A vertical ball screw hangs from its upper bearings, and its lower end needs steadying without being held lengthwise: 974 mm of screw grows and shrinks as it warms. Design the housing for its 20 by 42 by 12 mm ball bearing, whose middle is 23 mm above the column's foot plate. The mounting wall is 37 mm behind the screw's axis, less a 1 mm peelable shim, and has M6 threads 27 mm either side of the axis, 19 mm above the foot plate. Rail seats leave 72 mm of width, a stop hangs 33 mm above the foot plate, and bellows begin 30 mm in front of the axis. The load is light and radial. Sixty a year.

Thirty degrees of warming lengthens the screw by 974 × 30 × 0.000012 = 0.35 mm. The bearing must follow that, so its 42 mm seat is 16 mm deep for a 12 mm ring and leaves 2 mm each way. An 8 mm lip with a 36 mm bore closes the bottom and still clears the screw's end.

I mill the housing from a solid block of S235, 68 by 65.5 by 24 mm. A thin bracket would save steel, but the deep block puts the seat and its mounting face in one rigid piece, and there is room for it.

Two M6 screws run through from the front, with their heads sunk 6.5 mm to stay clear of the bellows. Peeling the shim moves the seat towards the wall until the screw runs parallel to its rails. The block's back is 36.5 mm from the seat's axis, so at a wall that stands at its 37 mm the 1 mm shim is peeled to 0.5 mm, which leaves 0.5 mm either way. With the back at 36 mm it would take the whole shim to reach 37 mm, and a wall that comes out further back would leave the screw askew. A small chamfer leads the bearing in.

The model, in build123d:

```python
"""Foot bearing block. The screw's axis is Z, the wall lies towards +Y, and z = 0 is the block's underside, 7 mm above the column's foot plate."""

from build123d import *

CLEAR = {3: 3.4, 4: 4.5, 5: 5.5, 6: 6.6, 8: 9, 10: 11, 12: 13.5}
COUNTERBORE = {5: 9.5, 6: 11, 8: 14.5, 10: 17.5}
LEAD_IN = 0.5
FRONT_WALL_Y = 37
FOOT_SHIM = 0.5  # the 1 mm shim, peeled to half at a nominal wall, so that the seat can be set either way
FOOT_BLOCK = (68, 66, 24)
FOOT_BEARING_LIP = 36
FOOT_BEARING = (20, 42, 12)
FOOT_SEAT_DEPTH = 16  # the foot bearing floats in the middle of its seat, and follows the screw as it warms
CUT = Mode.SUBTRACT
UP = (Align.CENTER, Align.CENTER, Align.MIN)
DOWN = (Align.CENTER, Align.CENTER, Align.MAX)
TURNED = {"+Z": (0, 0, 0), "-Z": (180, 0, 0), "+X": (0, 90, 0), "-X": (0, -90, 0), "+Y": (-90, 0, 0), "-Y": (90, 0, 0)}


def span(size, middle=0):
    return middle - size / 2, middle + size / 2


def grid(xs, ys, zs):
    """Every point with one of these x, y and z; a single number stands for itself."""
    xs, ys, zs = (v if isinstance(v, (list, tuple)) else [v] for v in (xs, ys, zs))
    return [(x, y, z) for x in xs for y in ys for z in zs]


def facing(side, points):
    """Places on a face that looks toward that side."""
    return [Location(point, TURNED[side]) for point in points]


def block(xs, ys, zs, mode=Mode.ADD):
    with Locations(tuple(sum(v) / 2 for v in (xs, ys, zs))):
        Box(*(abs(b - a) for a, b in (xs, ys, zs)), mode=mode)


def rod(d, low, high, mode=Mode.ADD):
    with Locations((0, 0, low)):
        Cylinder(d / 2, high - low, align=UP, mode=mode)


def drill(side, points, d, depth):
    with Locations(*facing(side, points)):
        Cylinder(d / 2, depth, align=DOWN, mode=CUT)


def counterbore(side, points, size, depth, sink=None):
    drill(side, points, CLEAR[size], depth)
    drill(side, points, COUNTERBORE[size], sink or size + 0.5)


def lead_in(side, points, d):
    with Locations(*facing(side, points)):
        Cone(d / 2, d / 2 + LEAD_IN, LEAD_IN, align=DOWN, mode=CUT)


FOOT_BLOCK_HOLES = grid(span(54), FRONT_WALL_Y - FOOT_BLOCK[1], FOOT_BLOCK[2] / 2)

w, depth, h = FOOT_BLOCK
with BuildPart() as housing:
    block(span(w), (FRONT_WALL_Y - depth, FRONT_WALL_Y - FOOT_SHIM), (0, h))
    rod(FOOT_BEARING_LIP, 0, h, CUT)
    rod(FOOT_BEARING[1], h - FOOT_SEAT_DEPTH, h, CUT)
    lead_in("+Z", [(0, 0, h)], FOOT_BEARING[1])
    counterbore("-Y", FOOT_BLOCK_HOLES, 6, depth)

result = housing.part
```
